A ring-shaped gas cooler in a vacuum furnace has twenty water tubes. At their front end this part joins them all, so water coming forward in the lower tubes returns through the upper ones. Datum: the axis and the front face of the tube plate.
- The tubes, 25 outside, open through the plate on radius 430. This part is welded to the plate, which is stainless and spans radius 356 to 504.
- A 4 mm bulkhead, out to radius 504, is screwed to its front with four M8 × 16 on a 932 circle.
- A split sealing ring, 3 thick, lies behind the bulkhead from radius 480 to 510 and springs out by up to 9. Gas presses it rearward; it needs a face there and 0.4 play.
- Water at 3 bar, vacuum outside. 12 a year.

Water on one side and vacuum on the other call for few seams, so the channel is turned out of one solid 304L ring and closed by a single plate. The ring spans radius 406 to 475 and is 30 high.

The channel runs from 412 to 456 and is 24 deep, so every tube mouth, from 417.5 to 442.5, opens into it. Its floor is 6 mm thick. At 4 bar of difference it bends with 0.4 × 44² / 8 = 97 N·mm per mm, or 16 MPa.

The outer wall is 19 mm thick, against 6 inside, because it takes the four M8 threads. They are blind, 16 deep, and stay 6 mm clear of the water.

A 4 mm flange reaches out to radius 504, set back 3.4 from the front face. With the bulkhead it forms the slot for the sealing ring, and it still backs 15 mm of the ring when that has sprung out fully.

The model, in OpenSCAD:

```openscad
// Front header.

$fn = 96;
RING_FN = 720;  // facets of the large turned faces
eps = 0.01;

PLATE_T = 4;
MOUTH_R = 510;
PLENUM_RING = [30, 3];
RING_PLAY = 0.4;
BULKHEAD_R = MOUTH_R - 6;
TUBE_SHEET_R = [356, BULKHEAD_R];
COOL_R = (TUBE_SHEET_R[0] + TUBE_SHEET_R[1]) / 2;
HEADER_H = 30;
HEADER_W = 90;
HEADER_R = [COOL_R - 24, COOL_R + HEADER_W / 2];
CHANNEL_R = [COOL_R - 18, COOL_R + 26];
CHANNEL_DEEP = HEADER_H - 6;

BULKHEAD_SCREWS_D = 2 * COOL_R + HEADER_W - 18;
RING_GROOVE = PLENUM_RING[1] + RING_PLAY;
HEADER_FLANGE = [RING_GROOVE - HEADER_H, RING_GROOVE + PLATE_T - HEADER_H];

// Half section of a ring: radius along x, place along the axis in y.
module ring(inner, outer, start, end) {
    translate([inner, start])
        square([outer - inner, end - start]);
}

// Places on a bolt circle; they straddle the axes.
module bolt_circle(d, n) {
    for (k = [0 : n - 1])
        rotate([0, 0, 180 / n + 360 * k / n])
            translate([d / 2, 0, 0])
                children();
}

module channel() {
    difference() {
        rotate_extrude($fn = RING_FN)
            difference() {
                union() {
                    ring(HEADER_R[0], HEADER_R[1], -HEADER_H, 0);
                    // the gas presses the plenum ring against it
                    ring(HEADER_R[1], BULKHEAD_R, HEADER_FLANGE[0], HEADER_FLANGE[1]);
                }
                ring(CHANNEL_R[0], CHANNEL_R[1], -CHANNEL_DEEP, eps);
            }
        bolt_circle(BULKHEAD_SCREWS_D, 4)
            translate([0, 0, -HEADER_H - eps])
                cylinder(d = 8, h = 16 + eps);
    }
}

// The header's axis lies along y.
rotate([-90, 0, 0])
    channel();
```
